A water-cooled jacket hangs round the growing crystal, inside the heat shield. It consists of two cones, one in the other, with water between them. Please design the ring that closes their upper end and hangs them on their two pipes.

All radii are from the crystal's axis. At the top the inner cone's wall lies between 315 and 320.3 mm, the outer one's between 343 and 348.3 mm. The pipes, 30 mm outside and 22 mm inside, stand on the ring at radius 332, at 0° and 180°. One brings the water and the other takes it away; dividers at 90° and 270° part the two halves.

The shield's bore has a radius of 365 mm, and the jacket moves up and down in it. Cones, foot and water weigh 46 + 5 + 12 = 63 kg. The water has up to 5 bar, with hot argon or vacuum outside. Yearly need: 300.

This ring must seal two cone ends and pass water at two points, so a flat ring is enough. I cut it from 20 mm plate of 316L and drill it. At 300 a year that needs no tooling.

It runs from 622 to 706 mm in diameter. That leaves a ledge of 4 mm inside the inner cone and 4.7 mm outside the outer one, on which the welds can lie. The rim still clears the shield's bore by 12 mm.

The water holes are 20 mm, at radius 332. The gap between the cones is only 22.7 mm wide there. A hole as wide as the pipe's 22 mm bore would reach radius 343 and touch the outer cone's wall; 20 mm stays 1 mm clear of it. Each pipe has 6 mm of plate beside it toward either edge for its own weld.

CAD program (build123d, mm):

```python
"""Cooler top ring."""

from build123d import *

def grid(xs, ys, zs):
    return [Vector(x, y, z) for x in xs for y in ys for z in zs]


def both(half, middle=0):
    return (middle - half, middle + half)


X, Y, Z = Vector(1, 0, 0), Vector(0, 1, 0), Vector(0, 0, 1)
CUT = Mode.SUBTRACT
COOLER_TOP_R = 315
COOLER_PIPE_X = COOLER_TOP_R + 17


def aim(at, way, x_way=None):
    """The place whose z axis points along way."""
    return Location(Plane(origin=at, x_dir=x_way or (Y if abs(way.X) > 0.999 else X if abs(way.X) < 1e-9 else Z.cross(way)), z_dir=way))


def spots(points, way=Z, on=Location()):
    return [on * aim(p, way) for p in points]


def annulus(outside, bore=0, z=0):
    with BuildSketch(Plane.XY.offset(z)) as sketch:
        Circle(outside / 2)
        if bore:
            Circle(bore / 2, mode=CUT)
    return sketch.sketch


def boss(points, way, diameter, length, mode=Mode.ADD):
    with Locations(*spots(points, way)):
        Cylinder(diameter / 2, length, align=(Align.CENTER, Align.CENTER, Align.MIN), mode=mode)


def drill(points, way, diameter, depth):
    boss(points, way, diameter, depth, CUT)


with BuildPart() as piece:
    extrude(annulus(2 * COOLER_PIPE_X + 42, 2 * COOLER_PIPE_X - 42), 20)
    drill(grid(both(COOLER_PIPE_X), [0], [0]), Z, 20, 20)

result = piece.part
```
